Roll drive of a robot's tool shaft: a belt turns a ball spline nut through this pulley.

Datum: the nut's upper face, z = 0, on the shaft's axis.

- Belt: HTD 5M, 15 mm wide, its middle at z = −7.3, with 0.5 mm of float. Flanges on the motor's pulley guide it.
- The motor's pulley has 40 teeth; the nut must turn 1.25 times slower.
- Nut: barrel 43.5 mm across, reaching 21 mm down; six M5 threads on a 36 mm circle in the upper face.
- Fixed screw heads below reach up to z = −17. Another pulley turns above z = 8.5.
- The housing's wall is 87 mm across inside.
- A 20 mm shaft slides through the middle.
- Peak torque 10.5 N m, reversing.

Forty teeth times 1.25 makes 50. In 5M pitch that is 78.4 mm over the teeth, and the belt's back still clears the housing wall by about 2.5 mm.

The nut stands inside the pulley. A 43.5 mm bore slips 16 mm down over the barrel and centres the teeth, so the belt pulls almost directly over the nut and the height is used twice. Above the nut's face stays a 4 mm web with six M5 clearance holes and a 22 mm hole for the shaft. The button heads end at 6.75 mm, under the next pulley.

The toothed face runs from −16 to +4, wider than the belt with its float. It needs no flanges.

Peak belt pull is 10.5 / 0.0398 = 264 N, light work for 6061-T6. Toothed bar can be bought, so the shop saws, turns and drills, and cuts no teeth.

The model, in build123d:

```python
"""Spline nut pulley."""

import math
from types import SimpleNamespace as Sizes
from build123d import *

CLEAR = {3: 3.4, 4: 4.5, 5: 5.5, 6: 6.6, 10: 11}
LEAD_IN = 0.5


def ring_of(circle, count, start=0):
    """Points on a bolt circle."""
    return [(circle / 2 * math.cos(a), circle / 2 * math.sin(a)) for a in (math.radians(start + k * 360 / count) for k in range(count))]


def corners(x, y, about=(0, 0)):
    """Four points, x and y to each side of a centre."""
    return [(about[0] + i * x, about[1] + j * y) for i, j in ((-1, -1), (1, -1), (1, 1), (-1, 1))]


MOTOR_PLATE = Sizes(length=64, width=118, thick=4, corner=5, slot=4)
PLATE_Z = 305
GEARHEAD = Sizes(length=38, flange=(60, 86), screws=corners(12, 37), shaft=14, shoulder=6.5, reach=35, key=(5, 12, 14), ratio=10)
SPLINE_NUT = Sizes(z=301, length=63, barrel=43.5, neck=21, bearing=21, tail=32, circle=36)  # z: the face that takes the pulley
PULLEY_WEB, PULLEY_BORE, PULLEY_WELL = 4, 22, 41
J4_BELT = Sizes(pitch=5, teeth=115, small=40, large=50, width=15, back=1.17, land=0.57, tooth=[(0.58, 1.94), (1.07, 1.61), (1.44, 0.97), (1.8, 0)], face=(285, 305), hub=30, groove=(2.16, 1.58, 0.48))
PULLEY_FLANGE, BELT_FLOAT = 0.8, 0.5
J4_BELT.z = PLATE_Z + MOTOR_PLATE.thick - GEARHEAD.shoulder - PULLEY_FLANGE - BELT_FLOAT - J4_BELT.width / 2


def pitch_radius(belt, teeth):
    return teeth * belt.pitch / (2 * math.pi)


ON = (Align.CENTER, Align.CENTER, Align.MIN)
CENTRE = [(0, 0)]


def level(z):
    return Plane.XY.offset(z)


def rounds(points, d, z0, z1, mode=Mode.ADD, plane=Plane.XY):
    """Cylinders between two heights over a plane."""
    with Locations(*[plane.location * Pos(x, y, min(z0, z1)) for x, y in points]):
        Cylinder(d / 2, abs(z1 - z0), align=ON, mode=mode)


def holes(points, d, z0, z1, plane=Plane.XY):
    rounds(points, d, z0, z1, Mode.SUBTRACT, plane)


def seat(at, d, mouth, floor):
    """A locating bore with a lead-in at its mouth."""
    holes([at], d, mouth, floor)
    with Locations(Location((*at, mouth), (0 if floor > mouth else 180, 0, 0))):
        Cone(d / 2 + LEAD_IN, d / 2, LEAD_IN, align=ON, mode=Mode.SUBTRACT)


def pulley_teeth(belt, teeth):
    """The section of an HTD pulley: round grooves and rounded tips."""
    tip, (depth, root, corner) = pitch_radius(belt, teeth) - belt.land, belt.groove
    with BuildSketch() as section:
        Circle(tip)
        with PolarLocations(tip, teeth):
            SlotOverall(2 * depth, 2 * root, mode=Mode.SUBTRACT)
        fillet([v for v in section.vertices() if math.hypot(v.X, v.Y) > tip - 0.01], corner)
    return section.sketch


belt = J4_BELT
nut = SPLINE_NUT
way = -1

low, high = (z - nut.z for z in belt.face)
with BuildPart() as pulley:
    extrude(level(low) * pulley_teeth(belt, belt.large), amount=high - low)
    seat((0, 0), nut.barrel, high if way > 0 else low, 0)
    holes(CENTRE, PULLEY_BORE, low, high)
    holes(CENTRE, PULLEY_WELL, -way * PULLEY_WEB, -way * 20)
    holes(ring_of(nut.circle, 6), CLEAR[5], 0, -way * PULLEY_WEB)

result = pulley.part
```
